- Carries an optical edge sensor above a machine's cover and leads light up to its lens.
- Datum: x and y from the middle of the base; z = 0 is the deck's upper face.
- Deck: 4.5 holes at x = -122 and -72, y = ±16; 3 mm dowels, 4 proud, at (-97, ±17).
- Light: an infrared point, 850 nm, at (-84.5, 0), z = -12.9, spreads in x to 30 wide at z = 44. Stray reflections spoil the reading.
- Cable: comes up through a 12 hole at (-119.4, 0).
- Cover: upper face at z = 39.65, with an opening 63 x 45 round (-97, 0). It must lift off over this part.
- Optics housing on top, larger than the opening: 4.5 holes at (-111, 17.5) and (-83, 17.5); 3 mm dowels, 4 proud, at (-120, -18) and (-74, 18). It is taken off for service, must return within 0.05, and may not touch the cover.
- 150 a year.

The cover has to pass over it, so the pedestal is a plain upright block without flanges, 62 x 44, with 0.5 of gap all round in the opening. At 39.85 high it stands 0.2 above the cover, and the larger housing closes the opening without touching it.

The light tunnel is a slot 32 x 12. At the top the beam is 30 x 52.7 / 56.8 = 28 wide, so it passes without grazing the ends. The block is milled from aluminium and black anodised. For the tunnel that is not enough: the usual dyed black looks dark, but can reflect half or more of the light at 850 nm. So after anodising the tunnel's walls get a coat of matt carbon-black paint, about 0.05 thick, which swallows most of the stray light. It leaves the slot 31.9 x 11.9, still about 2 clear of the beam at each end. The end faces, dowel holes and threads are masked, so that paint neither tilts the housing nor tightens the slip fit. A separate 12 hole takes the cable.

M4 threads, 11 deep, hold it to the deck from below and take the housing's screws from above.

The dowels are fast in the neighbours, so the four holes here are a slip fit of 3.04. The housing can be lifted off by hand and comes back to within the 0.04 of play. They are 6 deep for dowels that stand 4 proud, so that the faces meet first.

CAD program (CadQuery, mm):

```python
"""Sensor pedestal. The light tunnel from the lamp up to the lens"""

import cadquery as cq

PLATE = 6.35
FIT = 0.04  # goes on the holes that slip over dowels
FRAME_DOWEL_D = 3
DOWEL_DEPTH = 6
PITCH = {2: 0.4, 2.5: 0.45, 3: 0.5, 4: 0.7, 5: 0.8, 8: 1.25}
TOP_Z = 142
DECK_Z = 96
DECK_TOP = DECK_Z + PLATE
AXIS_X = 65.5
WAFER_D = 300
BEAM_X = AXIS_X - WAFER_D / 2
OPTICS_Z = TOP_Z + 0.2
POST_X = (-128.5, -110.3)
WIRE_X = sum(POST_X) / 2
PEDESTAL_X, PEDESTAL_L, PEDESTAL_W, TUNNEL_L, TUNNEL_W = -97, 62, 44, 32, 12
OPTICS_SCREWS = [(-111, 17.5), (-83, 17.5)]
PEDESTAL_SCREWS = [(x, y) for x in (-122, -72) for y in (-16, 16)]
PEDESTAL_DOWELS = [(PEDESTAL_X, -17), (PEDESTAL_X, 17)]
OPTICS_DOWELS = [(-120, -18), (-74, 18)]
PEDESTAL_DOWEL_HOLE = FRAME_DOWEL_D + FIT  # the dowels are fast in deck and optics housing, and slip into the pedestal
WIRE_HOLE = 12


def drill(body, face, points, d, depth):
    return body.faces(face).workplane(origin=(0, 0, 0)).pushPoints(points).hole(d, depth)


def tap(body, face, points, d, depth):
    """Blind threads; the tap drill goes three pitches deeper."""
    body = drill(body, face, points, d, depth)
    return drill(body, face, points, d - PITCH[d], depth + 3 * PITCH[d])


PEDESTAL_H = OPTICS_Z - DECK_TOP

part = (
    cq.Workplane("XY")
    .center(PEDESTAL_X, 0)
    .rect(PEDESTAL_L, PEDESTAL_W)
    .extrude(PEDESTAL_H)
    .edges("|Z")
    .fillet(3)
    .faces(">Z")
    .workplane(origin=(BEAM_X, 0, 0))
    .slot2D(TUNNEL_L, TUNNEL_W)  # its walls are painted matt carbon black after anodising, against stray light at 850 nm
    .cutThruAll()
    .faces(">Z")
    .workplane(origin=(WIRE_X, 0, 0))
    .hole(WIRE_HOLE)
)
part = tap(part, "<Z", PEDESTAL_SCREWS, 4, 11)
part = tap(part, ">Z", OPTICS_SCREWS, 4, 11)
part = drill(part, "<Z", PEDESTAL_DOWELS, PEDESTAL_DOWEL_HOLE, DOWEL_DEPTH)
part = drill(part, ">Z", OPTICS_DOWELS, PEDESTAL_DOWEL_HOLE, DOWEL_DEPTH)

result = part
```
